A gauge movement runs between two plates 8 mm apart, and this is the one nearer the dial. With the pointer's axis as datum and x to the right, it guides the pointer's shaft, a 1.56 mm journal at (0, 0), and a toothed sector's arbor, a 1.16 mm pivot at (23.4, 0), and it is held on two pillars with 1.9 mm tenons at (9.6, ±9.2) that are staked over its front. Forces are about 0.1 N, but play at the pivots goes straight into the reading and should be about 0.04 mm; the plate lies in glycol, has 3.3 mm from its back face to the dial and a space from x = -12 to 35 and y = -20 to 20, and is made 20,000 times a year.

The forces are tiny, so the holes decide this plate. It is blanked from 1.2 mm brass C260, which does not rust in the fill. Both pivot holes are punched at one station, so the distance between the gears' axes comes from the tool, and they are then sized to 1.6 and 1.2 mm for the 0.04 mm of play.

The outline is the smallest convex shape that stands 4 mm beyond the four hole centres. That leaves at least 3 mm of metal round every hole, well over the sheet's thickness, so punching does not bulge the edge. The pillar holes are 2.0 mm and fill up when the tenons are staked. In front, 2.1 mm remains to the dial for the staked heads.

The model, in CadQuery:

```python
"""Front plate."""

from math import cos, radians, sin
import cadquery as cq


def polar(radius, angle):
    return cq.Vector(radius * cos(radians(angle)), radius * sin(radians(angle)))


PLATE_T = 1.2
PLATE_EDGE = 4
MODULE = 0.3
PINION_TEETH = 12
SECTOR_TEETH = 144
PIVOT_D, JOURNAL_D = 1.2, 1.6  # sized holes; thin pivots keep rising and falling readings within 1% of the scale
SECTOR_CUT_TEETH = 13
PILLAR_D, TENON_D, STOP_R = 3.5, 2, 16.5  # the pillars are the zero stop and the overload stop
RATIO = SECTOR_TEETH / PINION_TEETH
POINTER_TRAVEL = 275  # from stop to stop
SECTOR_TRAVEL = POINTER_TRAVEL / RATIO
SECTOR_HALF = SECTOR_CUT_TEETH * 180 / SECTOR_TEETH
ARBOR = cq.Vector(MODULE * (PINION_TEETH + SECTOR_TEETH) / 2, 0)
STOP_ANGLE = 180 - SECTOR_TRAVEL / 2 - SECTOR_HALF
ZERO_PILLAR = ARBOR + polar(STOP_R, STOP_ANGLE) + polar(PILLAR_D / 2, STOP_ANGLE - 90)
OVERLOAD_PILLAR = cq.Vector(ZERO_PILLAR.x, -ZERO_PILLAR.y)  # also holds the hairspring
PILLARS = [(pillar.x, pillar.y) for pillar in (ZERO_PILLAR, OVERLOAD_PILLAR)]


def rounded_hull(centres, radius):
    """A plate that stands one radius beyond a convex ring of centres."""
    return cq.Workplane("XY").polyline(centres).close().offset2D(radius, "arc").extrude(PLATE_T)


corners = [(0, 0), PILLARS[1], (ARBOR.x, 0), PILLARS[0]]
pinion_hole = JOURNAL_D

plate = (
    rounded_hull(corners, PLATE_EDGE)
    .faces(">Z")
    .workplane(origin=(0, 0, 0))
    .pushPoints([(0, 0)])
    .hole(pinion_hole)
    .pushPoints([(ARBOR.x, 0)])
    .hole(PIVOT_D)
    .pushPoints(PILLARS)
    .hole(TENON_D)
)

result = plate
```
